Three preset valves in each pump use the same housing (1,500 a year). It holds a spring, 9.6 mm outside and 19 mm long at 135 N, over a valve pin with a 5 mm stem and a 9.5 mm head. An M12 × 16 set screw, whose polyamide coat seals its thread, loads the spring and must stay where it is set.

Datum: the face of the block it enters, z outward. The hole is M12 × 1 to z = −9.2, then 11 mm wide, with a side drain at −11.3. At −13.7 lies a loose valve seat, 9.6 mm across with a 6.4 mm step 1 mm high, or in one case a flat floor. The housing must clamp the seat against 765 bar on a 7.2 mm circle and let spilled oil reach the drain. The spring's foot is at z = 5.3, and the head's underside may come down to 2.3. One valve sits outdoors and seals on a 12 × 1.5 mm O-ring in a 15.25 mm recess in the block's face.

The housing tightens on its nose, not its hexagon, which stays 0.3 mm off the block. The pressure lifts the seat with 76.5 MPa × 40.7 mm² = 3.1 kN. The nose is 9.6 mm outside with a 6.5 mm mouth that centres the seat's step. Four 2.5 mm cross holes let the oil out to the drain; between them about 24 mm² is left, which sees 131 MPa from that force. Free-cutting steel carries it and suits so much drilling and threading.

A 5.2 mm hole guides the stem. Above it the bore is 10.2 mm, the core of an M12 thread, so the spring slides in past the thread that takes the set screw. Measured from under the hexagon, 0.3 mm outside the block's face, the floor is at z = 2. With 40 mm of height, the 16 mm screw ends flush when the spring is 19 mm long. An M3 cross thread at z = 28 takes a lock screw.

It is turned from 16 mm hexagon bar, which also covers the O-ring's recess, and zinc plated.

The part in CadQuery (millimetres):

```python
"""Spring housing, z from under the hexagon, which stands 0.3 mm off the block's face."""

from math import cos, radians

import cadquery as cq


class Thread:
    def __init__(self, d, pitch, core):
        self.d, self.pitch, self.core = d, pitch, core


M3 = Thread(3, 0.5, 2.5)
M12 = Thread(12, 1.75, 10.2)
M12F = Thread(12, 1, 11)
ROOT_R = 0.5  # radius under the valve pin's head
NOSE_END = -14
SPILL_D = 2.5
SPILL_Z = -11.7
HOUSING_AF, HOUSING_HEX, HOUSING_L, HOUSING_STUD, HOUSING_FLOOR, HOUSING_NOSE, HOUSING_MOUTH = 16, 8, 40, 8, 2, 9.6, 6.5
HOUSING_D, HOUSING_BAND, LOCK_Z = 15.5, (14.5, 15, 18), 28
STEM_D = 5


def turned(*corners):
    """Revolves an outline of (diameter, z) corners."""
    outline = [(d / 2, z) for d, z in corners]
    return cq.Workplane("XZ").polyline(outline).close().revolve(360, (0, 0), (0, 1))


def stud(thread, length):
    """Corners of a male thread below z = 0, with its lead-in and relief. A hollow one is short, but stronger than its neck."""
    root, lead = thread.d - 1.4 * thread.pitch, 0.7 * thread.pitch
    return (0, -length), (root, -length), (thread.d, lead - length), (thread.d, -1.5), (root, -1.5), (root, 0)


band_d, band_z0, band_z1 = HOUSING_BAND
body = turned(
    *stud(M12F, HOUSING_STUD),
    (HOUSING_D, 0),
    (HOUSING_D, band_z0),
    (band_d, band_z0),
    (band_d, band_z1),
    (HOUSING_D, band_z1),
    (HOUSING_D, HOUSING_L - 0.5),
    (HOUSING_D - 1, HOUSING_L),
    (0, HOUSING_L),
)
nose = (
    cq.Workplane("XY", origin=(0, 0, NOSE_END))
    .circle(HOUSING_NOSE / 2)
    .extrude(-HOUSING_STUD - NOSE_END)
)
hexagon = cq.Workplane("XY").polygon(6, HOUSING_AF / cos(radians(30))).extrude(HOUSING_HEX)

# Spring chamber, recess that clears the radius under the pin's head, stem bore and mouth
seat_d, stem_bore = STEM_D + 2 * ROOT_R, STEM_D + 0.2
seat_z = HOUSING_FLOOR - ROOT_R
bore = turned(
    (0, HOUSING_L),
    (M12.d, HOUSING_L),
    (M12.d, HOUSING_L - 20),
    (M12.core, HOUSING_L - 20),
    (M12.core, HOUSING_FLOOR),
    (seat_d, HOUSING_FLOOR),
    (seat_d, seat_z),
    (stem_bore, seat_z - 0.3 * (seat_d - stem_bore)),
    (stem_bore, NOSE_END + 5),
    (HOUSING_MOUTH, NOSE_END + 5),
    (HOUSING_MOUTH, NOSE_END),
    (0, NOSE_END),
)

# Cross holes through the nose, and the lock screw's hole through one wall
spill_x = cq.Workplane("YZ", origin=(0, 0, SPILL_Z)).circle(SPILL_D / 2).extrude(HOUSING_NOSE, both=True)
spill_y = cq.Workplane("XZ", origin=(0, 0, SPILL_Z)).circle(SPILL_D / 2).extrude(HOUSING_NOSE, both=True)
lock = cq.Workplane("XZ", origin=(0, HOUSING_D / 2, LOCK_Z)).circle(M3.d / 2).extrude(4.5)

result = body.union(nose).union(hexagon).cut(bore).cut(spill_x).cut(spill_y).cut(lock)
```
